We need the ring that holds a robot arm's roll bearing in its housing and carries the seal in front of it. Datum is the housing's machined front face; the housing is aluminium, a barrel 156 mm across.

The bearing's outer ring is 130 mm in diameter and stands 2 mm proud of the face. It must be clamped firmly. A lip seal, 100 × 120 × 12, runs on a 100 mm sleeve that turns with the arm. The arm's collar turns 20 mm in front of the datum.

For setting the joint to zero, a 6 mm gauge pin lies along the roll axis, 77 mm from it at 180 degrees, half in the collar and half in your ring.

The arm hangs on this bearing: up to 0.8 kN along the axis and 200 N m of tilting, with accelerations. Coolant mist outside, grease inside. 1,200 a year.

One ring does both jobs, clamping the bearing and holding the seal. It is turned from 6061 tube, which wastes little metal on so large a bore.

Outside it matches the barrel at 156 mm, and it ends 18 mm from the housing, 2 mm short of the collar. Its back has a recess that slips over the bearing ring. The recess is shallower than the ring stands proud, so the retainer stays 0.15 mm off the housing and its screws pull on the ring, not on the face. That gap would let coolant in to the bearing's seat, so liquid gasket fills it at assembly, all the way round and about each screw.

The seal presses into a 120 mm bore against a 2 mm lip. The lip's 112 mm opening clears the turning sleeve by 6 mm.

Eight M5 screws sit on a 142 mm circle, heads sunk. The worst one sees 4 × 200 / (8 × 0.142) = 0.7 kN from tilting and 0.1 from the pull, well below its clamping force. A notch in the rim takes the gauge pin.

The model, in build123d:

```python
"""Roll retainer."""

import math
from collections import namedtuple
from build123d import *

def ring(count, circle, start=0, centre=(0, 0), step=None):
    """Spots on a bolt circle."""
    turns = [math.radians(start + k * (step or 360 / count)) for k in range(count)]
    return [(centre[0] + circle / 2 * math.cos(t), centre[1] + circle / 2 * math.sin(t)) for t in turns]


def polar(radius, angle, centre=(0, 0)):
    return ring(1, 2 * radius, angle, centre)[0]


Flat = namedtuple("Flat", "way level outline stock", defaults=[3])
Bore = namedtuple("Bore", "way level spots d floor cored fit", defaults=[0, None])
Pocket = namedtuple("Pocket", "way level outline floor")
BackFace = namedtuple("BackFace", "way level spot d bore")
BackSeat = namedtuple("BackSeat", "way level spot outline bore")
Slot = namedtuple("Slot", "way level spots d floor")
Holes = namedtuple("Holes", "way level spots d depth kind through", defaults=["drill", False])
ORIGIN = (0, 0)
REAM_STOCK = 0.2
SEAM = 37
DISC_CUTTER = 5
DRILL_POINT = math.tan(math.radians(20))
PITCH = {3: 0.5, 4: 0.7, 5: 0.8, 6: 1, 8: 1.25, 10: 1.5, 12: 1.75, 16: 2}
CLEAR = {3: 3.4, 4: 4.5, 5: 5.5, 6: 6.6, 8: 9, 10: 11, 16: 18}
COUNTERBORE = {3: 6, 4: 8, 5: 9.5, 6: 11, 8: 15, 10: 18}
LeadIn = namedtuple("LeadIn", "length width angle")
O_RING = LeadIn(1.5, 1.5 * math.tan(math.radians(30)), 30)
NIP = 0.15  # what clamps a bearing ring stands this far off its housing, so that its screws pull on the ring
HOME_PIN = 6  # with a joint at zero, a gauge pin of this size lies in a notch of each of its two links


def home_notch(way, level, floor, radius, angle, centre=ORIGIN):
    return Slot(way, level, [polar(radius + out, angle, centre) for out in (HOME_PIN, 0)], HOME_PIN, floor)


BARREL_R = 78
ROLL_BEARING = (90, 130, 16)
ROLL_SEAT, RETAINER_SCREWS = ROLL_BEARING[1] + 0.06, ring(8, 142, 22.5)
ROLL_HOME = (77, 180)


def chamfered(profile):
    out = []
    for before, corner, after in zip(profile[-1:] + profile[:-1], profile, profile[1:] + profile[:1]):
        if len(corner) == 2:
            out.append(corner)
            continue
        for other in (before, after):
            part = corner[2] / math.dist(corner[:2], other[:2])
            out.append((corner[0] + (other[0] - corner[0]) * part, corner[1] + (other[1] - corner[1]) * part))
    return out


RETAINER = chamfered([(ROLL_SEAT / 2, 2), (ROLL_SEAT / 2, NIP, 0.5), (BARREL_R, NIP, 0.5), (BARREL_R, 18, 1), (56, 18), (56, 16), (60, 16), (60, 2, 0.5)])
RETAINER_CUTS = [Holes("+Z", 18, RETAINER_SCREWS, COUNTERBORE[5], 6, "flat"), Holes("+Z", 12, RETAINER_SCREWS, CLEAR[5], 12, through=True),
                 home_notch("+Z", 18, 8, *ROLL_HOME)]


def point(axis, spot, level):
    a, b = spot[:2]
    return Vector({"X": (level, a, b), "Y": (a, level, b), "Z": (a, b, level)}[axis[-1]])


def sign(way):
    return -1 if way[0] == "-" else 1


def direction(way):
    return point(way, ORIGIN, sign(way))


def band(outline):
    """The arcs of an outline, each as start, middle and end; straight tangents join them."""
    if len(outline) == 1:
        (a, b, r), = outline
        return [((a + r, b), (a, b + r), (a - r, b)), ((a - r, b), (a, b - r), (a + r, b))]
    normals = []
    for (a, b, r), (c, d, s) in zip(outline, outline[1:] + outline[:1]):
        normals.append(math.atan2(d - b, c - a) - math.acos((r - s) / math.hypot(c - a, d - b)))
    arcs = []
    for k, (a, b, r) in enumerate(outline):
        sweep = (normals[k] - normals[k - 1]) % math.tau - (math.tau if r < 0 else 0)
        arcs.append([(a + r * math.cos(t), b + r * math.sin(t)) for t in (normals[k - 1] + sweep * f for f in (0, 0.5, 1))])
    return arcs


def sheet(axis, outline, level):
    arcs, edges = [[point(axis, p, level) for p in arc] for arc in band(outline)], []
    for arc, following in zip(arcs, arcs[1:] + arcs[:1]):
        edges.append(Edge.make_three_point_arc(*arc))
        if (arc[2] - following[0]).length > 1e-6:
            edges.append(Edge.make_line(arc[2], following[0]))
    return Face(Wire(edges))


def prism(axis, outline, start, end):
    return Solid.extrude(sheet(axis, outline, start), point(axis, ORIGIN, end - start))


def turned(profile, axis="Z", spot=ORIGIN):
    """A body of revolution from corners (radius, level), or (radius, level, fillet)."""
    corners = [point(axis, polar(c[0], SEAM, spot), c[1]) for c in profile]
    face = Face(Wire.make_polygon(corners))
    for corner, c in zip(corners, profile):
        if len(c) > 2:
            face = face.fillet_2d(c[2], [face.vertices().sort_by_distance(corner)[0]])
    return Solid.revolve(face, 360, Axis(point(axis, spot, 0), direction(axis)))


def tap_drill(size):
    return round(size - PITCH[size] + 0.01, 1)


def drilled_depth(cut):
    """How deep a hole's drill goes at full diameter: three pitches past a blind thread."""
    return cut.depth + (0 if cut.through else {"tap": 3 * PITCH.get(cut.d, 0), "ream": 1.5}.get(cut.kind, 0))


def removed(cut):
    """The bodies that one machined feature takes away."""
    out = sign(cut.way)
    if isinstance(cut, Flat):
        return [prism(cut.way, cut.outline, cut.level, cut.level + out * (cut.stock + 1))]
    if isinstance(cut, BackFace):  # with a lead-in for an O-ring
        steps = [(0, -O_RING.length), (cut.bore / 2, -O_RING.length), (cut.bore / 2 + O_RING.width, 0), (cut.d / 2, 0), (cut.d / 2, DISC_CUTTER), (0, DISC_CUTTER)]
        return [turned([(q, cut.level - out * down) for q, down in steps], cut.way, cut.spot)]
    if isinstance(cut, BackSeat):
        return [prism(cut.way, cut.outline, cut.level, cut.level - out * DISC_CUTTER)]
    if isinstance(cut, Slot):
        return [prism(cut.way, [(*spot, cut.d / 2) for spot in cut.spots], cut.level + out, cut.floor)]
    if isinstance(cut, Pocket):
        return [prism(cut.way, cut.outline, cut.level + out, cut.floor)]
    r = cut.d / 2
    if isinstance(cut, Bore):
        depth, lead = abs(cut.level - cut.floor), cut.fit.width if cut.fit else 0
        steps = [(0, -1), (r + lead, -1), *([(r + lead, 0), (r, cut.fit.length)] if lead else []), (r, depth), (0, depth)]
    elif cut.through or cut.kind == "flat":
        steps = [(0, -1), (r, -1), (r, cut.depth + cut.through), (0, cut.depth + cut.through)]
    else:
        core, depth = {"tap": tap_drill, "ream": lambda d: d - REAM_STOCK, "drill": float}[cut.kind](cut.d) / 2, drilled_depth(cut)
        steps = [(0, -1), (r, -1), *([(r, cut.depth), (core, cut.depth)] if core < r else []), (core, depth), (0, depth + core * DRILL_POINT)]
    return [turned([(q, cut.level - out * down) for q, down in steps], cut.way, spot) for spot in cut.spots]


def machine(cuts):
    """Takes the machined features out of the part that is being built."""
    for cut in cuts:
        add(removed(cut), mode=Mode.SUBTRACT)


profile = RETAINER
cuts = RETAINER_CUTS

with BuildPart() as part:
    add(turned(profile))
    machine(cuts)

result = part.part
```
